Dispensing tips push onto a Luer cone at the end of our robot's valve. Wet with sealant, the cone lets them slip off under pressure. We need a nut that holds them on, tightened by hand and taken off at each change of tip. 300 a year.

Datum: the cone's lower end; heights go up.
- The valve's nose ends 7.5 up. From there it has an M10 x 1 male thread, 7 long.
- Tip hubs are up to 6.73 across below their lugs.
- The lugs measure at least 7.73 across and lie between 5 and 6.5 up.

The sealant is silicone at up to 7 bar, acting on the tip's socket of about 4.5 mm. Cured sealant gets picked out of the threads with a tool.

The force is small: 0.7 MPa on a 4.5 mm socket is 11 N. Fit matters more than strength.

A lip bored 6.9 lets a 6.73 hub through and catches lugs of 7.73 with 0.4 on each side. It is 1.5 thick. Above it the thread runs for 6.5. With the lip against the lugs, 5.5 mm of that is on the nose, more than five turns. A plain 9 mm recess, 1.5 deep, separates lip and thread and takes the lugs.

I turn it from 303 stainless bar, which survives being scraped clean, and part it off. The outside is a 13 mm cylinder, long enough at 8.5 to knurl and grip with two fingers. The lower edge is chamfered by 1 mm.

The part in build123d (millimetres):

```python
"""Tip nut. Its lip holds the tip on the wet cone against the sealant's pressure.

z = 0 is the lip's upper face, 5 above the cone's lower end; z goes up.
"""

from build123d import *

G18 = 9.73  # G1/8, ISO 228
TAP_DRILL = {3: 2.5, 4: 3.3, 5: 4.2, 6: 5, 8: 6.8, G18: 8.8, 10: 9, 15: 13.5}
TIP_NUT_D, TIP_NUT_H, TIP_NUT_LIP, TIP_NUT_BORE, TIP_NUT_THREAD_L = 13, 8, 1.5, 6.9, 6.5  # passes a Luer hub of 6.73, and catches lugs of 7.73


def turned(*outline, mode=Mode.ADD):
    """A body of revolution about z through (diameter, z) points."""
    with BuildSketch(Plane.XZ) as half:
        Polygon(*[(d / 2, z) for d, z in outline], align=None)
    revolve(half.sketch, Axis.Z, mode=mode)


run_out = TIP_NUT_H - TIP_NUT_THREAD_L
with BuildPart() as nut:
    turned((TIP_NUT_BORE, 0), (TIP_NUT_BORE, -TIP_NUT_LIP), (TIP_NUT_D - 2, -TIP_NUT_LIP), (TIP_NUT_D, 1 - TIP_NUT_LIP), (TIP_NUT_D, TIP_NUT_H),
           (10, TIP_NUT_H), (10, run_out), (TAP_DRILL[10], run_out), (TAP_DRILL[10], 0))

result = nut.part
```
